Please design the fore-and-aft girder that stands in a cargo ship's double bottom, 1,270 mm off the centreline. Datum: the block's aft end and the base line.

The block is 16,640 mm long. The bottom plate's inside is at 20 mm, the tank top's underside at 1,685 mm. Eight cross floors, 15 mm thick, pass the girder; their fore faces are every 2,080 mm, the last flush with the block's fore end. They are lowered on from above and are already slotted from their feet up to 1,400 mm.

Container corners press down through the tank top with up to 1,760 kN in one group between two floors, when the ship heaves. People must be able to crawl through every bay for inspection; the space is damp and closed. We need four a year.

The girder has to stay whole along the block while eight floors cross it. The floors are slotted up to 1,400 mm, so I slot the girder only from there to its top edge: 285 mm deep and 15.2 mm wide, 0.1 mm of play a side. That leaves 1,380 mm of its 1,665 mm height unbroken at each floor. The last slot is open at the plate's end.

It is one flat part cut from S355 plate and welded in, with no forming.

Each bay gets an upright oval manhole, 600 × 400 mm, midway between the floors' fore faces and centred 950 mm up. The weakest section is there: (1,665 − 600) × 15 mm = 15,975 mm². Even if the whole 1,760 kN went to one side, average shear would be 110 MPa, against about 205 MPa at yield. So 15 mm is enough.

Each bay also gets a half-round drain hole of 50 mm radius in the bottom edge, centred 100 mm ahead of the bay's aft end. The manholes begin 650 mm up, so without it water could stand 630 mm deep against the girder before it passes. Even in line with a slot that leaves 1,330 × 15 mm = 19,950 mm², more than at a manhole.

These holes only let the water cross the ship. To let it run on from bay to bay, I ask the floors' designer for a half-round hole of the same size in each floor's bottom edge, on the centreline.

The model, in OpenSCAD:

```openscad
// Inner girder, drawn lying flat: x runs forward, with the block's aft end at x = 22880; y is the height over the base line, z the thickness.

$fn = 96;

WEB = 15;
DECK = 15;
KEEL = 20;
FIT = 0.1;
BASE = KEEL;
FRAME = 2080;
BLOCK = 8 * FRAME;
AFT_BUTT = 11 * FRAME;
MANHOLE = [600, 400];
TANK_TOP = 1700;

FLOOR_TOP = TANK_TOP - DECK;
HALF_LAP = 1400;
DRAIN_R = 50;   // half-round drain holes in the bottom edge: radius,
DRAIN_X = 100;  // and how far ahead of a bay's aft end they are centred

x0 = AFT_BUTT;
x1 = AFT_BUTT + BLOCK;
frames = [for (k = [12 : 19]) k * FRAME];

module area(u0, u1, v0, v1) {
    translate([u0, v0])
        square([u1 - u0, v1 - v0]);
}

// Upright manhole, centred on the origin
module oval(size = MANHOLE) {
    hull()
        for (side = [-1, 1])
            translate([0, side * (size[0] - size[1]) / 2])
                circle(d = size[1]);
}

module slots(places, v0, v1) {
    for (u = places)
        area(u - WEB / 2 - FIT, u + WEB / 2 + FIT, v0, v1);
}

linear_extrude(height = WEB)
    difference() {
        area(x0, x1, BASE, FLOOR_TOP);
        slots([for (x = frames) x - WEB / 2], HALF_LAP, TANK_TOP);
        for (x = frames) {
            translate([x - FRAME / 2, max(950, (BASE + FLOOR_TOP) / 2)])
                oval();
            translate([x - FRAME + DRAIN_X, BASE])
                circle(r = DRAIN_R);
        }
    }
```
